Needed: 400 pins a year on which the wheel arms of a 42 kg indoor robot swing, by less than 10 degrees in all.

Take the outer face of the inboard cheek as zero. The two cheeks span 0 to 10 and 36.2 to 46.2 mm, each with a reamed 10 mm hole. Between them sits the arm with two flanged bronze bushes, bored 10.04 mm and each 10 mm long. Their outer ends are 26 mm apart.

The spring takes the vertical load. The pin sees the tilting moment of the wheel, which stands to one side: about 16 N m in a skid turn, and 50 N m with a knock. There is 5 mm of room inboard of zero, and 15 mm beyond the outboard cheek. Fitting is done on the bench, and a worn bush must be replaceable with hand tools.

A plain pin with a head at one end and a clip at the other fits the room and comes out again without a press.

The shank is 9.96 mm, a sliding fit in the reamed cheeks. The bushes' centres are 16 mm apart and the cheeks' 36.2. A moment of 50 N m therefore puts 1,380 N on each cheek, 10.1 mm from the bush centre. That bends the pin with 13.9 N m, or 144 MPa, which stainless 303 carries. This steel turns freely and needs no plating.

The head is 14 mm across and 3 mm thick, so it stays within the 5 mm inboard. At the other end an 8 mm groove, 1.05 mm wide, takes a standard E-clip. It begins 0.2 mm beyond the cheek, so the clip is never pinched, and it lies outside the bent length, where its smaller section does no harm. The pin ends 4 mm past the cheek with a 0.5 mm chamfer. It is turned, grooved and parted off, and the head is then faced in a collet.

The model, in CadQuery:

```python
"""Pivot pin."""

import cadquery as cq

FIT = 0.04  # clearance of the shank in the reamed cheeks, taken off the shank
LEAD = 0.5  # lead-in chamfer
SWING_T = 24
PIVOT_D = 10
BUSH_FLANGE = 1
CHANNEL_CHEEK = 10
CHANNEL_GAP = SWING_T + 2 * BUSH_FLANGE + 0.2
CHANNEL_W = CHANNEL_GAP + 2 * CHANNEL_CHEEK


def make_turned(profile):
    """Revolves a half section about Z; points are (diameter, z)."""
    return (
        cq.Workplane("XZ")
        .polyline([(d / 2, z) for d, z in profile])
        .close()
        .revolve(360, (0, 0), (0, 1))
    )


PIN_GROOVE = (8, CHANNEL_W + 0.2, 1.05)  # for an E-clip DIN 6799 8: diameter, start, width


def pivot_pin_profile():
    d, (groove, start, width), end = PIVOT_D - FIT, PIN_GROOVE, CHANNEL_W + 4
    return [
        (0, -3),
        (13, -3),
        (14, -2.5),
        (14, 0),
        (d, 0),
        (d, start),
        (groove, start),
        (groove, start + width),
        (d, start + width),
        (d, end - LEAD),
        (d - 2 * LEAD, end),
        (0, end),
    ]


result = make_turned(pivot_pin_profile())
```
